Hang a navigation camera from the nose of a multirotor, rigidly and looking straight ahead.

Use the frame plate's front edge, on the centre line, as datum; z = 0 is the plate's top face. The plate has four 3.2 mm holes, 26 mm apart across, in rows 7 and 19 mm behind the edge. On the left, seen looking ahead, the foot of a leg post stands on the plate, 3.5 mm high. Its near side lies 19.6 mm from the centre line at 24 mm behind the edge, and from there runs forward and outward, at 30° to the centre line. The camera board is 38 mm square with M2.5 holes at 30 × 30 mm. Its centre lies at z = -23, and its rear face is 37 mm ahead of the edge, on standoffs 8 mm long. A ribbon socket, 21 mm wide, sits on that rear face near the top, and a finger must reach its latch from behind. A small radio is stuck on top, ahead of the screws, on foam of 20 × 28 mm.

Camera and lens weigh 84 g, centred 63 mm ahead of the edge. A hard landing makes that 19 N. Yearly need: 100.

Two flat faces at right angles are all the job needs, so I take 2 mm aluminium 5052, laser-cut with a single bend. There is no tooling, and the sheet stays stiff enough to keep the camera's aim.

The upright's front stands 29 mm ahead of the plate, which with the 8 mm standoffs puts the board in its place. It reaches 50 mm below the plate's top and is 40 mm wide, just wider than the camera board. The flange is 53 mm long, enough for both screw rows and the radio's foam.

A window of 22 × 32 mm in the upright lets a finger reach the ribbon's latch. In a hard landing the upright bends most beside it, at the upper camera holes, where 12.2 mm of width remain: 19 × 34 / 8.1 gives about 80 MPa, well inside what the alloy bears. The window leaves 2.5 mm of sheet beside the camera's 2.9 mm holes. Outer corners are rounded to 3 mm for handling, and the flange's rear left one also for room: it clears the leg post's foot by 0.8 mm, where a square corner would run 0.3 mm into it.

The part in build123d (millimetres):

```python
"""Camera bracket. The origin lies under the flange, in the plane of the upright's front."""

from build123d import *

UP = (Align.CENTER, Align.CENTER, Align.MIN)
SIDES = (1, -1)
LEG_H = 150
PLATE_T = 2
LOWER_TOP = LEG_H + PLATE_T
M3_CLEAR, M25_CLEAR = 3.4, 2.9
SHEET_T, BEND_R = 2, 2
BRACKET_W = 40
BRACKET_L = 53
BRACKET_DROP = 50
BRACKET_CORNER = 3
BRACKET_HOLES = [(s * 13, y) for s in SIDES for y in (36, 48)]  # from the upright's front
BRACKET_WINDOW, BRACKET_WINDOW_Z = (22, 32), -22  # a finger reaches the ribbon's latch through it
CAMERA_Z = 129
CAMERA_HOLES = [(s * 15, t * 15) for s in SIDES for t in SIDES]


def bent_strip(outside):
    """The section of a sheet whose outside runs through these corners, turning clockwise."""
    with BuildSketch(mode=Mode.PRIVATE) as section:
        with BuildLine():
            FilletPolyline(*outside, radius=BEND_R + SHEET_T)
            offset(amount=SHEET_T, side=Side.RIGHT)
        make_face()
    return section.sketch


with BuildPart() as bracket:
    extrude(Plane.YZ * bent_strip([(0, -BRACKET_DROP), (0, SHEET_T), (BRACKET_L, SHEET_T)]), amount=BRACKET_W / 2, both=True)
    fillet(bracket.edges().filter_by(Axis.Z).group_by(Axis.Y)[-1] + bracket.edges().filter_by(Axis.Y).group_by(Axis.Z)[0], BRACKET_CORNER)
    with Locations(*BRACKET_HOLES):
        Cylinder(M3_CLEAR / 2, SHEET_T, align=UP, mode=Mode.SUBTRACT)
    with BuildSketch(Plane.XZ):
        with Locations(*[(x, CAMERA_Z - LOWER_TOP + z) for x, z in CAMERA_HOLES]):
            Circle(M25_CLEAR / 2)
        with Locations((0, BRACKET_WINDOW_Z)):
            RectangleRounded(*BRACKET_WINDOW, BRACKET_CORNER)
    extrude(amount=-SHEET_T, mode=Mode.SUBTRACT)

result = bracket.part
```
